- Closes a box with six AA cells on a tabletop robot. The user takes it off by hand to change cells.
- Datum: the box's middle, z = 0 at the seam with the tray.
- Tray rim: 95 x 80 mm, corners of 4 mm.
- Four springy arms stand up from the tray at x = ±23, 6 mm wide, close inside both long walls. Their barbs reach out to y = ±38.8 at z = 10.4 and end at z = 11.9.
- Cells: tops at z = 11.1 at most. All six lie under y = -26 to 18, and by turns they reach on to y = -32 or 24. They must not jump out if the robot is dropped or turned over.
- Contact plates: tops at z = 9.1, along y = -33 and 24.9. They must not work upward.
- Rear wall, at y = 40: a 3 mm lead leaves at x = -38, z = 1.7, and must be held against a tug. Two jaws of the tray pinch its sides from y = 33.5 to 37, and end at z = 2.9. A switch's slider moves between x = 32 and 38, up to z = 1.8.
- 50,000 a year.

The lid must hold everything down and still come off without a tool. It is one ABS moulding, 14 mm high with walls of 1.6 mm.

Notches through the long walls' top corners leave ledges at z = 9.8, just under the barbs. The mould's cavity reaches in through the top to form them, so no slides are needed. The 7.2 mm width leaves room beside each arm.

Ribs across the roof do the holding. Two end 0.1 mm above the contact plates. Two more end at z = 11.15, only 0.05 mm above the thickest cell, so cells stay put when the box is upside down. They also stiffen the roof.

The snap arms alone would not keep the cells in when the robot is dropped. The barbs slope at 45° underneath, so that the lid pulls off, and the four arms, 1.1 mm thick, let go at about 20 to 30 N in all. Cells and lid weigh 0.16 kg, and pull with about 110 N if a fall of 0.7 m ends within 10 mm. So a hook-and-loop strap, 16 mm wide and 260 mm long, goes round tray and lid at x = 0. It passes through the 4 mm gap under the tray, and its ends overlap by 60 mm on the roof. Each side of the loop takes 55 N at most; the overlap of 9.6 cm² holds about 67 N, at 7 N/cm² in shear, and still peels open by hand.

A short rib behind the lead's notch comes down to z = 3, 0.2 mm below the top of the lead, and shuts it in. The switch's notch is 7.2 mm wide and 2 mm high, enough for the slider's travel. The top edge is rounded by 2.2 mm.

The model, in CadQuery:

```python
"""Battery lid. A strap round tray and lid, at x = 0, holds it on in a fall."""

import cadquery as cq

DRAFT = 0.6
SHUT_OFF = 3  # the lean of an opening's edge where the mould's halves shut on each other
RIB_ROOT = 0.5  # the radius at the root of the tray's contact walls


def block(x0, y0, x1, y1, z0, z1, draft=DRAFT):
    """The oblong at z0, drawn to z1 with draft."""
    return (
        cq.Workplane("XY", origin=((x0 + x1) / 2, (y0 + y1) / 2, z0))
        .rect(x1 - x0, y1 - y0)
        .extrude(z1 - z0, taper=draft)
    )


def shut_off(x0, y0, x1, y1, height):
    """A block of the core that passes through a wall and shuts on the cavity."""
    return block(x0, y0, x1, y1, -0.5, height, SHUT_OFF)


BOX_WIDTH, BOX_DEPTH, BOX_HEIGHT, BOX_RADIUS, BOX_WALL = 95, 80, 19, 4, 1.6
BOX_SEAM = 5
CELL = 14.3
CELL_LENGTH = 50.3
SPRING_FITTED = 6
CONTACT_THICK = 0.8
CONTACT_HEIGHT = 12
CONTACT_FOOT = BOX_WALL + RIB_ROOT  # the contacts stand on pads, above the rounded root of their wall
BAY_FRONT = -BOX_DEPTH / 2 + 7
BAY_REAR = BAY_FRONT + 2 * CONTACT_THICK + CELL_LENGTH + SPRING_FITTED
BOX_HOOKS = [(x, way) for x in (-23, 23) for way in (-1, 1)]
SWITCH_X = 35
LEAD_X = -38
LEAD_LEVEL = 6.7
LEAD_GRIP = 2.6
GRIP_Y = 34.5


def box_outline(inset=0):
    return (
        cq.Sketch()
        .rect(BOX_WIDTH - 2 * inset, BOX_DEPTH - 2 * inset)
        .vertices()
        .fillet(BOX_RADIUS - inset)
        .reset()
    )


# The lid lies on its rim
height, y_wall = BOX_HEIGHT - BOX_SEAM, BOX_DEPTH / 2

lid = (
    cq.Workplane("XY")
    .placeSketch(box_outline())
    .extrude(height, taper=DRAFT)
    .faces(">Z")
    .edges()
    .fillet(2.2)
)

room = (
    cq.Workplane("XY", origin=(0, 0, -0.5))
    .placeSketch(box_outline(BOX_WALL))
    .extrude(height - BOX_WALL + 0.5, taper=DRAFT)
    .faces(">Z")
    .edges()
    .fillet(BOX_WALL / 2)
)
lid = lid.cut(room)

# notches for the lead and the switch
for x, half, top in ((LEAD_X, 2.1, LEAD_LEVEL - BOX_SEAM + 2), (SWITCH_X, 3.6, 2)):
    lid = lid.cut(shut_off(x - half, y_wall - 2.5, x + half, y_wall + 0.5, top))

# windows for the snap arms
for x, way in BOX_HOOKS:
    y0, y1 = sorted((way * (y_wall - BOX_WALL - 0.42), way * (y_wall + 0.5)))
    lid = lid.cut(block(x - 3.6, y0, x + 3.6, y1, height + 0.5, height - BOX_WALL - 2.6, SHUT_OFF))

# ribs hold the contacts and the cells down
roof, half = height - BOX_WALL + 0.2, BOX_WIDTH / 2 - BOX_WALL + 0.3
rows = [(y, CONTACT_FOOT + CONTACT_HEIGHT + 0.1) for y in (BAY_FRONT + 0.3, BAY_REAR - 0.3)]
rows += [(y, BOX_WALL + CELL + 0.25) for y in (BAY_FRONT + 15, BAY_REAR - 15)]
for y, level in rows:
    lid = lid.union(block(-half, y - 0.6, half, y + 0.6, roof, level - BOX_SEAM))
lid = lid.union(
    block(LEAD_X - 3, GRIP_Y, LEAD_X + 3, GRIP_Y + 1.3, roof, LEAD_LEVEL + LEAD_GRIP / 2 - BOX_SEAM)
)

result = lid
```
